At the free end of a worm shaft an encoder has to be held, and the shaft's bearing behind it has to be kept in place. One part does both. Distances are from the end face of the worm's housing, positive inward (mm).

- Housing: counterbore 30.7 to 2.7, then M30 x 1 to 11.
- Bearing: 28 outside, its outer ring's face at 14; the shaft pushes it outward with up to 2.0 kN.
- Encoder: 38 across, face at -6.5, pilot 20 x 5. It must be removable and be turned to any angle.
- The encoder's driver, 16 across, turns between encoder and bearing.
- Rain and hose water must not enter at either joint. O-rings 28 x 1.5 and 20 x 1 are in stock.

The truck vibrates. Each product has two, so 1,000 a year are needed.

Everything lies on one axis, so the part is turned from 6061 bar: a 38 mm flange, an M30 x 1 thread and a plain nose of 27.5 mm. The nose presses on the bearing's outer ring. The flange then still stands 0.5 mm off the housing, which makes sure that the bearing is clamped and not the flange. About 6 mm of thread engages, ample for 2.0 kN.

The bore is 20 mm for the encoder's pilot and widens to 23 mm, so the 16 mm driver turns free with 3.5 mm all round.

A relief at the thread's root carries the 28 x 1.5 ring inside the housing's counterbore. A recess of 21.5 x 1.4 mm round the pilot takes the 20 x 1 ring. Both are squeezed by 23 %. Two M3 set screws, 90 degrees apart, grip the pilot, so the encoder can be turned before it is fixed. Their holes open into the bore behind the encoder's ring, so the screws go in with medium thread lock, which closes that way to water. It also keeps them and the M30 thread from working loose on the truck. Hand tools still undo it, and it is renewed at each refitting.

The part in build123d (millimetres):

```python
"""Encoder mount. z = 0 is the encoder's face, 6.5 mm outside the housing's end face; z points inward."""

import math
from build123d import *

EDGE = 0.5
DRILL_POINT = 140
FAR_BEARING = (12, 28, 12, 17.1)
ENCODER_D = 38
ENCODER_PILOT = 20
ENCODER_PILOT_L = 5
MOUNT_M = 30
MOUNT_FLANGE = 6
MOUNT_GAP = 0.5
MOUNT_THREAD = 10
MOUNT_NOSE = 14
MOUNT_BORE = 23
MOUNT_SCREWS, MOUNT_SCREW_Z = (45, 135), 3.7
ENCODER_GLAND = (21.5, 1.4)
MOUNT_SEAL_Z = 8


def tan(angle):
    return math.tan(math.radians(angle))


def polar(radius, angle):
    return radius * math.cos(math.radians(angle)), radius * math.sin(math.radians(angle))


def axis_plane(at, along):
    return Plane(origin=at, z_dir=along)


def turn(outline, plane=Plane.XY, mode=Mode.ADD):
    """Revolves a closed outline of (diameter, z) about the plane's z axis."""
    with BuildSketch(Plane(plane.origin, x_dir=plane.x_dir, z_dir=-plane.y_dir), mode=Mode.PRIVATE) as half:
        Polygon(*[(d / 2, z) for d, z in outline], align=None)
    revolve(half.sketch, Axis(plane.origin, plane.z_dir), mode=mode)


def ring(outside, inside, z0, z1, plane=Plane.XY, mode=Mode.ADD):
    turn([(inside, z0), (outside, z0), (outside, z1), (inside, z1)], plane, mode)


def drill(at, along, d, depth, tap=0, tap_depth=0, point=True):
    """A hole from at, with the drill's point; a tapped length is plain at the thread's diameter."""
    mouth = [(tap, 0), (tap, tap_depth), (d, tap_depth)] if tap else [(d, 0)]
    turn([(0, 0), *mouth, (d, depth), (0, depth + point * d / 2 / tan(DRILL_POINT / 2))], axis_plane(at, along), Mode.SUBTRACT)


MOUNT_END = MOUNT_FLANGE + MOUNT_GAP + MOUNT_NOSE


def mount_outline():
    """From the encoder's face to the nose that clamps the bearing."""
    end, nose = MOUNT_FLANGE + MOUNT_GAP + MOUNT_THREAD, FAR_BEARING[1] - 0.5
    return [(ENCODER_D - 2 * EDGE, 0), (ENCODER_D, EDGE), (ENCODER_D, MOUNT_FLANGE), (MOUNT_M, MOUNT_FLANGE), (MOUNT_M, end - 1),
            (nose, end + 0.25), (nose, MOUNT_END)]


def mount_bore():
    gland, depth = ENCODER_GLAND
    return [(gland + 0.6, 0), (gland, 0.3), (gland, depth), (ENCODER_PILOT, depth), (ENCODER_PILOT, ENCODER_PILOT_L + 1), (MOUNT_BORE, ENCODER_PILOT_L + 1), (MOUNT_BORE, MOUNT_END)]


MOUNT_RELIEF = (MOUNT_M - 1.6, MOUNT_SEAL_Z - 1, MOUNT_SEAL_Z + 1)

with BuildPart() as mount:
    turn(mount_outline() + mount_bore()[::-1])
    ring(MOUNT_M + 1, *MOUNT_RELIEF, mode=Mode.SUBTRACT)
    for angle in MOUNT_SCREWS:
        drill((*polar(ENCODER_D / 2, angle), MOUNT_SCREW_Z), (*polar(-1, angle), 0), 3, (ENCODER_D - ENCODER_PILOT) / 2 + 1, point=False)

result = mount.part
```
